A motor stands upright in a grab's girder, and its fan cowl, 258 mm across, pokes 44 mm up through the lid. The fan sucks air in from above, and wet ash falls from above too. We need a cover that stops the one and not the other.

Datum: the motor's axis at the lid's top face. A ring 276 mm across and 25 mm high already stands round the cowl and keeps out whatever lies on the lid. The lid is flat steel and reaches 260 mm to either side in y. A cable post stands 143 mm away in −x. The swinging rope gear comes down to 120 mm above the lid. People will step on the cover. 30 a year.

Ash comes down and air can come in sideways, so a roof with two open ends does the job. The hood is a channel folded from 6 mm S235 sheet with 8 mm inside radii, set upside down over the ring and welded to the lid along its legs.

It is 85 mm high, which puts the roof's underside 35 mm above the cowl and stays 35 mm below the rope gear. At 300 mm wide, its legs clear the ring by 6 mm each. The two ends together open 2 × 288 × 79 mm, about 45,000 mm², before the ring and cowl take their share.

The cable post limits the length. At 280 mm there are 3 mm left to it, and the roof reaches only 2 mm past the ring at each end. Ash that drives in at a slant can therefore still reach the fan; I accept that for the air.

Two folds in a laser-cut blank make the whole part.

The model, in FreeCAD:

```python
"""Fan hood, drawn upside down: the roof's outer face lies on z = 0, the legs point up, and z is the motor's axis."""

import FreeCAD as App
import Part
from FreeCAD import Vector

COVER_T = 6
COVER_R = 8
HOOD_L = 280
HOOD_W = 300
HOOD_H = 85


def rounded_block(length, width, height, z, radius):
    """A block centred on the z axis, standing at height z, with its two lower edges along x rounded."""
    block = Part.makeBox(length, width, height, Vector(-length / 2, -width / 2, z))
    edges = [e for e in block.Edges
             if abs(e.CenterOfMass.x) < 0.001 and abs(e.CenterOfMass.z - z) < 0.001]
    return block.makeFillet(radius, edges)


t = COVER_T
r = COVER_R
length = HOOD_L

outer = rounded_block(length, HOOD_W, HOOD_H, 0, r + t)
# the inner block runs out past both ends and the top
inner = rounded_block(length + 2, HOOD_W - 2 * t, HOOD_H, t, r)

result = outer.cut(inner)
Part.show(result)
```
